This ring joins a sewer robot's body to the hub that rolls in front of it. It holds the hub's bearings and keeps sewage out. Distances are from the body's front face, + forward.

- Body: nose 140 mm across, 64 mm pilot bore, wall 16 mm thick.
- Five M6 screws run back through the wall, at (±29, 25), (±29, −25) and (0, −39.5) mm from the axis.
- Carrier behind the wall: it has the screws' threads, and a 64 mm bore that runs back to −37.5 and narrows there to 56 mm.
- Two bearings, 45 x 58 x 7: front faces at +5 and −30.
- Hub: a 116 mm skirt reaches from +31.5 back to +8.5. Ahead of it the hub is 124 mm across.
- Two rotary seals on the skirt: PTFE rings 1.5 x 3 mm over 2.6 mm O-rings.
- Static seals: one O-ring 61 x 2 at the pilot, one 7 x 1.5 round each screw.
- Tilting moment about 80 N m; 1 bar of gas inside.
- 40 a year.

Everything that matters here is round and must share one axis, so the ring is turned from stainless 304, which stands sewage without a coating.

A 64 mm pilot centres it in the body and reaches back to −37, so both bearings sit in one piece. Their 58 mm seats stand either side of a 53 mm shoulder, 28 mm long. At 35 mm between bearing centres, 80 N m puts 2.3 kN on each. The pilot's O-ring groove lies over that shoulder, where 3.9 mm of wall remains under it.

The mouth clears the skirt by 0.15 mm all round. Its two seal grooves, 3.2 mm wide, squeeze each O-ring by 0.4 mm behind its PTFE ring. The outside tapers from 140 mm at the body to 128 mm at the front, and still leaves over 3 mm outside the grooves.

An 8 mm web takes the five countersunk screws, whose heads stay clear of the turning skirt. A shallow pocket behind each hole holds its O-ring.

The part in build123d (millimetres):

```python
"""Roll ring. x runs backward along the axis, y across and z up; the body's front face is at x = -92."""

from build123d import *

SLIP = 0.04
CLEAR = {2: 2.4, 3: 3.4, 4: 4.5, 5: 5.5, 6: 6.6, 8: 9}  # ISO 273 medium
NOSE_R = 70
BODY_FRONT = -92
RING_FRONT = -123
RING_R = 64
RING_WEB, RING_PILOT, RING_END, RING_SEALS = -100, 64, -55, (-116, -108)
SKIRT_R = 58
ROLL_BEARINGS = (-97, -62)
RING_SCREWS = [(-29, 25), (29, 25), (-29, -25), (29, -25), (0, -39.5)]
SLIPPER_GROOVE = (3.7, 3.2)
X = (1, 0, 0)
Y = (0, 1, 0)
Z = (0, 0, 1)
NX = (-1, 0, 0)
NY = (0, -1, 0)
CUT = Mode.SUBTRACT


def at(point, up=Z, x=None):
    """A place whose z points along up."""
    return Location(Plane(point, x_dir=x or (Y if abs(Vector(up).normalized().X) > 0.9 else X if Vector(up).X == 0 else Vector(up).cross(Vector(Z))), z_dir=up))


def broken(points):
    """A polygon's corners; a third number chamfers that corner."""
    out = []
    for k, (u, v, *size) in enumerate(points):
        here = Vector(u, v)
        out += [here + (Vector(*points[n % len(points)][:2]) - here).normalized() * size[0] for n in (k - 1, k + 1)] if size else [here]
    return [(p.X, p.Y) for p in out]


def half(points, axis=Axis.Z):
    """The half section of a turned piece, from (place along the axis, radius, chamfer)."""
    plane = Plane.XY if axis == Axis.X else Plane((0, 0, 0), x_dir=Z, z_dir=NY).rotated((0, 0, 180))
    with BuildSketch(plane) as section:
        with BuildLine():
            Polyline(*broken(points), close=True)
        make_face()
    return section.sketch


def hole_solid(points):
    return Solid.revolve(Face(Wire.make_polygon([(r, 0, -depth) for depth, r in points])), 360, Axis.Z)


class Bore(BasePartObject):
    """A flat-bottomed or through hole from z = 0 down, with an optional lead-in."""

    def __init__(self, d, depth, lead=0):
        mouth = [(0, d / 2 + lead), (lead, d / 2)] if lead else [(0, d / 2)]
        super().__init__(hole_solid([(0, 0), *mouth, (depth, d / 2), (depth, 0)]), mode=CUT)


class Sunk(BasePartObject):
    """A clearance hole, countersunk for ISO 10642."""

    def __init__(self, d, depth):
        top, r = 1.12 * d, CLEAR[d] / 2
        super().__init__(hole_solid([(0, 0), (0, top), (top - r, r), (depth, r), (depth, 0)]), mode=CUT)


mouth, pilot = SKIRT_R + 0.15, (RING_PILOT - SLIP) / 2
floor, side = SKIRT_R + SLIPPER_GROOVE[0], SLIPPER_GROOVE[1] / 2
grooves = [p for x in RING_SEALS[::-1] for p in ((x + side, mouth), (x + side, floor), (x - side, floor), (x - side, mouth))]
with BuildPart() as part:
    revolve(half([(RING_FRONT, mouth, 1), (RING_FRONT, RING_R, 0.4), (BODY_FRONT, NOSE_R, 0.4), (BODY_FRONT, pilot), (-87, pilot), (-87, 30.45), (-84.35, 30.45),
                  (-84.35, pilot), (RING_END, pilot, 0.8), (RING_END, 29, 0.4), (ROLL_BEARINGS[1], 29), (ROLL_BEARINGS[1], 26.5), (ROLL_BEARINGS[0] + 7, 26.5),
                  (ROLL_BEARINGS[0] + 7, 29), (RING_WEB, 29, 0.5), (RING_WEB, mouth), *grooves], Axis.X), Axis.X)
    with Locations(*[at((RING_WEB, y, z), NX) for y, z in RING_SCREWS]):
        Sunk(6, BODY_FRONT - RING_WEB)
    with Locations(*[at((BODY_FRONT, y, z), X) for y, z in RING_SCREWS]):
        Bore(10, 1.15)  # an O-ring round each screw

result = part.part
```
